Between the two wheels of a crawler's track arm, the steel-backed track needs support from behind when a stone presses on it. The wheels' axes are 153.3 mm apart. The band's inner face runs straight, 60 mm from the line that joins them. The wheels are 120 mm across, with teeth that stand 1.1 mm higher. One of them is sprung outward, and sand can push it back 1 mm toward the other. The same piece holds the arm's two side plates 42 mm apart; M3 screws come through each plate 31 mm either side of the midpoint and 51 mm from the axis line. An anode, 20 mm across, stands on the midpoint. Up to 280 N presses on the track, which slides past in sand and seawater at 0.44 m/s. Sixteen are needed a year.

The piece is both a spacer and a sliding face, wet and without grease, so I mill it from acetal plate. Acetal slides on steel, doesn't corrode and can be tapped.

It is 42 mm thick, the distance between the plates, and 78 mm long. Its face lies at 59.9 mm, 0.1 behind the band: the track runs free until something presses it in. The track is thin and bends, so a stone's 280 N lands on a small part of the 78 x 42 mm face. On 10 x 10 mm that is 2.8 MPa, far below the 65 MPa or so at which acetal yields. At 0.44 m/s it also makes 1.2 MPa m/s, some ten times what acetal stands in steady dry running. But the stone travels with the track and is past the block's 78 mm in 0.18 s, and seawater cools the face. Sand will still wear it, how fast I can't say, so look at the face whenever the track is off.

The ends are hollowed to a 64 mm radius about each wheel's axis. That keeps 2.9 mm from the teeth, or 2 mm when the sprung wheel is pushed right back, and lets the block reach far along the track where it matters. Toward the axis line it stops at 28 mm, well clear of the anode. The M3 threads are 8 mm deep, from both sides, with about 3 mm of acetal left between thread and hollow.

The part in OpenSCAD (millimetres):

```openscad
// Guide block. Spaces the plates, and backs the track between the wheels.

$fn = 96;
eps = 0.01;

PITCH = [[3, 0.5], [4, 0.7], [5, 0.8], [6, 1.0]];
DEPTH = [[3, 8], [4, 10], [5, 12], [6, 12]];  // of a blind thread
WHEEL_D = 120;
BAND_T = 0.15;
PINS = 16;
BAND_HOLES = 29;
BAND_R = WHEEL_D / 2 + BAND_T / 2;
PIN_PITCH = 2 * PI * BAND_R / PINS;
WHEELBASE = (BAND_HOLES - PINS) / 2 * PIN_PITCH;
FLIPPER_GAP = 42;
BLOCK_SCREW_X = 31;
BLOCK_SCREW_Y = 51;
BLOCK_L = 78;
BLOCK_IN = 28;
BLOCK_OUT = 59.9;
BLOCK_R = 64;

// A blind thread below the origin, with its drill three pitches deeper.
module tapped_hole(d) {
    depth = lookup(d, DEPTH);
    pitch = lookup(d, PITCH);
    drill_depth = depth + 3 * pitch;
    translate([0, 0, -depth])
        cylinder(d = d, h = depth + eps);
    translate([0, 0, -drill_depth])
        cylinder(d = d - pitch, h = drill_depth);
}

module block() {
    difference() {
        linear_extrude(FLIPPER_GAP, center = true)
            difference() {
                translate([-BLOCK_L / 2, BLOCK_IN])
                    square([BLOCK_L, BLOCK_OUT - BLOCK_IN]);
                for (s = [-1, 1])
                    translate([s * WHEELBASE / 2, 0])
                        circle(BLOCK_R, $fn = 360);
            }
        for (s = [-1, 1], t = [-1, 1])
            translate([s * BLOCK_SCREW_X, BLOCK_SCREW_Y, t * FLIPPER_GAP / 2])
                rotate([t > 0 ? 0 : 180, 0, 0])
                    tapped_hole(3);
    }
}

block();
```
